A soft finger bends in the gaps between its air cells. Your part is the length of base strip that spans one gap, repeated along the finger at 11 mm pitch. Put x = 0 in the middle of the gap and z = 0 on the gripping face.

The first one joins a root piece 14 wide and 3 thick. The root's end face has a 1.4 mm air passage at z = 1.5, half of a 3 mm port upward, and two holes at y = ±4, z = 1.5, each 1.4 across, 1.5 deep, with 8° taper. The last one meets a plain end piece. Cells are centred at x = ±5.5, and half of each stands on your part. Their openings, 3.1 x 12.2 with R1.1 corners, are centred at x = ±2.95.

Expect 8.75° of bend in free air at 0.8 bar and about 21° at 2, with relief at 2.2 bar. Joints must be airtight, and cuts must heal at 90 °C or less. Yearly need: 690.

The bend happens at x = 0, so no joint belongs there. I run the link from −5.5 to +5.5, unbroken under the gap, and put its seams under the middle of the cells.

The material is Diels-Alder rubber: touching faces fuse in 40 minutes at 80 °C, and cuts heal the same way. I press it on end. Two short fixed pins meet to form the 1.4 mm passage, which is far easier than one long core through a whole finger.

One end carries two tapered pegs to suit the root's holes, and the other end has the same holes, so links chain in any number. Each end also has half a 3 mm port.

Two plinths, 0.6 mm high with 0.3 mm chamfers, fill the cells' openings. They locate the cells and lap their seams. Between them 2.8 mm of plain strip is left, for two 1.1 mm cell walls and the gap. The plinths are low enough to strip out of the plates.

The model, in CadQuery:

```python
"""Strip link."""

import cadquery as cq

PITCH = 11
WIDTH = 14
STRIP_T = 3
SLOT = 0.6  # between two cells: their walls close it as soon as they swell
CELL_L = PITCH - SLOT
CELL_R = 2
CELL_WALL, BROAD_WALL = 0.9, 1.1  # sides and crown, and the two walls that swell
RIB_T = 2
PEG_D, PEG_L, PEG_SPAN, PEG_TAPER = 1.4, 1.5, 8, 8  # two pegs line each length of the strip up with the next
PLINTH_H, PLINTH_LEAD = 0.6, 0.3  # locates the cell and laps its seam
PASSAGE_D, PORT_D = 1.4, 3  # the air passage along the strip and its port to each cell
SEAM_X = PITCH / 2
CHAMBER_L = (CELL_L - RIB_T) / 2 - BROAD_WALL


def pegs():
    return (
        cq.Workplane("ZY")
        .pushPoints([(STRIP_T / 2, -PEG_SPAN / 2), (STRIP_T / 2, PEG_SPAN / 2)])
        .circle(PEG_D / 2)
        .extrude(PEG_L, taper=PEG_TAPER)
    )


def plinths():
    """The plinths that fill the cell mouths, one beside each seam."""
    return (
        cq.Workplane("XY", origin=(0, 0, STRIP_T))
        .rarray(2 * SEAM_X - CHAMBER_L - RIB_T, 1, 2, 1)
        .rect(CHAMBER_L, WIDTH - 2 * CELL_WALL)
        .extrude(PLINTH_H)
        .edges("|Z")
        .fillet(CELL_R - CELL_WALL)
        .faces(">Z")
        .edges()
        .chamfer(PLINTH_LEAD)
    )


def strip():
    """A length from one cell's middle to the next, with a plinth and half a port at each seam. x = 0 in the slot."""
    passage = (
        cq.Workplane("YZ", origin=(-SEAM_X, 0, STRIP_T / 2))
        .circle(PASSAGE_D / 2)
        .extrude(PITCH)
    )
    ports = (
        cq.Workplane("XY", origin=(0, 0, STRIP_T / 2))
        .pushPoints([(-SEAM_X, 0), (SEAM_X, 0)])
        .circle(PORT_D / 2)
        .extrude(STRIP_T / 2 + PLINTH_H)
    )
    return (
        cq.Workplane("XY")
        .box(PITCH, WIDTH, STRIP_T, centered=(True, True, False))
        .union(plinths())
        .cut(passage)
        .cut(ports)
        .cut(pegs().translate((SEAM_X, 0, 0)))
    )


result = strip().union(pegs().translate((-SEAM_X, 0, 0)))
```
